In an edge router's motor head, this nut engages an upright M12 x 1 steel depth screw from one side, and lets go when a button pushes it 2 mm toward the far side so that the head can slide freely. It slides in a cross tunnel of the head, 20.2 mm wide and 8.15 mm high with 3.3 mm corner radii, whose end lies 12 mm beyond the screw's axis; measured from that axis, a 6 mm coil spring presses on it 10 mm to the far side with 13 N, and the button's back lies 10.5 mm to the near side, with two pegs 2.85 mm thick and 3 mm long, 7 mm to either side of the middle. While depth is being set it carries the head, under 13 N, and a separate clamp takes the hand's force; 50,000 a year are needed, for use in wood dust.

The nut must surround the screw and yet release it with a 2 mm push. It therefore has two overlapping bores. One is the M12 x 1 thread. The other is plain, 12.8 mm wide and set 2 mm to the near side, and cuts the thread away there. Once pushed in, the plain bore stands centred on the screw with 0.4 mm clear all round.

The thread left on the far side is pressed against the screw by the spring. Its 30° flanks turn the head's 13 N into at most 13 x tan 30° = 7.5 N of outward push, less than the spring's 13 N, so the nut stays engaged.

Brass C360 runs well on a steel screw and cuts easily. Bar of 20 x 8 mm section with 3.5 mm corners already fits the tunnel, so it is only sawn to 20.5 mm, then bored, tapped and milled. The length leaves exactly the 2 mm stroke before the tunnel's end. Two 3 mm holes, 3.4 mm deep, take the button's pegs with room for glue.

The model, in CadQuery:

```python
"""Half nut."""

import cadquery as cq

SCREW_D = 12
RELEASE = 2
NUT_W = 20
NUT_H = 8
NUT_R = 3.5
NUT_ENDS = (-10.5, 10)
NUT_RELIEF_D, PEG_X, PEG_D, PEG_L = 12.8, 7, 3, 3

body = (
    cq.Workplane("XZ", origin=(0, NUT_ENDS[1], 0))
    .rect(NUT_W, NUT_H)
    .extrude(NUT_ENDS[1] - NUT_ENDS[0])
    .edges("|Y")
    .fillet(NUT_R)
)

screw = cq.Workplane("XY").circle(SCREW_D / 2).extrude(NUT_H, both=True)
relief = (
    cq.Workplane("XY")
    .center(0, -RELEASE)
    .circle(NUT_RELIEF_D / 2)
    .extrude(NUT_H, both=True)
)
pegs = (
    cq.Workplane("XZ", origin=(0, NUT_ENDS[0], 0))
    .pushPoints([(-PEG_X, 0), (PEG_X, 0)])
    .circle(PEG_D / 2)
    .extrude(-PEG_L - 0.4)
)

result = body.cut(screw).cut(relief).cut(pegs)
```
